- Keeps a swinging lever at its distance from a fixed wall, on a sweeper's brush lift.
- A 19.95 mm shaft runs through it. It swings up to 23° when the brush is lifted, and rocks a little all the time as the brush follows the road.
- Datum: the wall's outer face. A plastic bush in the wall has a flange 30 mm across, whose face stands at 1.5 mm. The lever's inner face is at 37 mm.
- The lever is clamped to the shaft by other parts. This piece must stay loose, with 0.4 to 0.8 mm of end play, since the walls are welded.
- Side thrust when the brush strikes a kerb: 300 N.
- Wet grit all round.
- 400 a year, two per machine.

The space between flange and lever is 35.5 mm. I make the tube 34.9 mm long, which leaves 0.6 mm of play, the middle of the range asked for.

Its bore is 21 mm, about half a millimetre clear of the shaft all round, so it needs no fit and can't seize on a little rust. The outside is 27 mm. That keeps its end inside the 30 mm flange, so the edge of the plastic isn't loaded.

The ring's section is 226 mm², and 300 N makes 1.3 MPa, which is little for the steel and for the plastic flange. Strength therefore decides nothing here, and plain S235 will do. It is turned and parted off in one clamping, which gives square ends, and then zinc plated against the wet.

CAD program (FreeCAD, mm):

```python
"""Rocker spacer. z = 0 is its end at the lever's inner face, and z points to the wall.
WALL_OUT (the wall's outer face) and ROCKER_X (the lever's inner face) count from the machine's middle."""

import FreeCAD as App
import Part
from FreeCAD import Vector

TUBE = 40
RAIL_X = 280
WALL_X = RAIL_X + TUBE // 2
WALL_T = 5
WALL_OUT = WALL_X + WALL_T
FLANGE_T = 1.5
FRAME_PLAY = 0.6
ROCKER_X = 342
outside = 27
inside = 21
high = ROCKER_X - WALL_OUT - FLANGE_T - FRAME_PLAY

part = Part.makeCylinder(outside / 2, high)
part = part.cut(Part.makeCylinder(inside / 2, high))

result = part
Part.show(result)
```
